- Two of these, face to face, join a tube's end to a drone's landing skid at a right angle.
- Both tubes are aluminium, 12 mm outside with a 1 mm wall. Datum: the point where their axes cross.
- The joining tube begins 7 mm from the skid's axis. It has a 3.4 mm cross hole at 17 mm; the skid has one at the crossing.
- Foam sleeves on the skid come as near as 9.5 mm to either side of the crossing.
- Load: up to 147 N along a leg in a landing, with some twist round the skid.
- Wet grass, grit and knocks. A bent tube must be replaceable with hand tools.
- 360 a year; both halves should be the same part.

Bolted halves let a bent tube be changed in the field, which a welded or glued joint would not. Each half is milled from aluminium 6061-T6 and anodised against wet grass.

The block is 36 x 18 x 7.75 mm, so it fits between the foam sleeves with at least 0.5 mm on each side. Two half-round grooves cross in a T. They are 5.75 mm deep for tubes of 6 mm radius, so the halves stay 0.5 mm apart and the bolts really clamp the tubes. Under the grooves 2 mm of metal remains.

The long end reaches 26 mm from the skid's axis and grips 19 mm of the joining tube. Holes of 3.4 mm at the crossing and at 17 mm take M3 bolts through both tubes, so neither can slide or turn even if the grip slackens. The pair is 16 mm thick, which suits a 22 mm bolt with a lock nut. The shape is symmetric about its long axis, so a half turned over is its own partner.

The part in FreeCAD (millimetres):

```python
"""Tee half. The skid runs along y and the leg along x; both axes lie just above the inner face, z = 0."""

import FreeCAD as App
import Part
from FreeCAD import Vector

CLEAR_M3 = 3.4
GEAR_D = 12
TEE_BOLT = 17
TEE_W, TEE_T, TEE_GAP, TEE_BACK, TEE_REACH, TEE_CORNER = 18, 7.75, 0.5, 10, 26, 2


def drum(d, start, end, axis="Z", at=(0, 0)):
    """A cylinder along an axis; at gives the other two coordinates, in the order x, y, z."""
    a, b = at
    base, direction = {
        "X": (Vector(start, a, b), Vector(1, 0, 0)),
        "Y": (Vector(a, start, b), Vector(0, 1, 0)),
        "Z": (Vector(a, b, start), Vector(0, 0, 1)),
    }[axis]
    return Part.makeCylinder(d / 2, end - start, base, direction)


half = Part.makeBox(TEE_REACH + TEE_BACK, TEE_W, TEE_T, Vector(-TEE_BACK, -TEE_W / 2, -TEE_T))
half = half.makeFillet(TEE_CORNER, [e for e in half.Edges if e.BoundBox.ZLength > TEE_T / 2])
for x in (0, TEE_BOLT):
    half = half.cut(drum(CLEAR_M3, -TEE_T - 1, 1, "Z", (x, 0)))
half = half.cut(drum(GEAR_D, -TEE_W, TEE_W, "Y", (0, TEE_GAP / 2)))
half = half.cut(drum(GEAR_D, 0, TEE_REACH + 1, "X", (0, TEE_GAP / 2)))

result = half.removeSplitter()
Part.show(result)
```
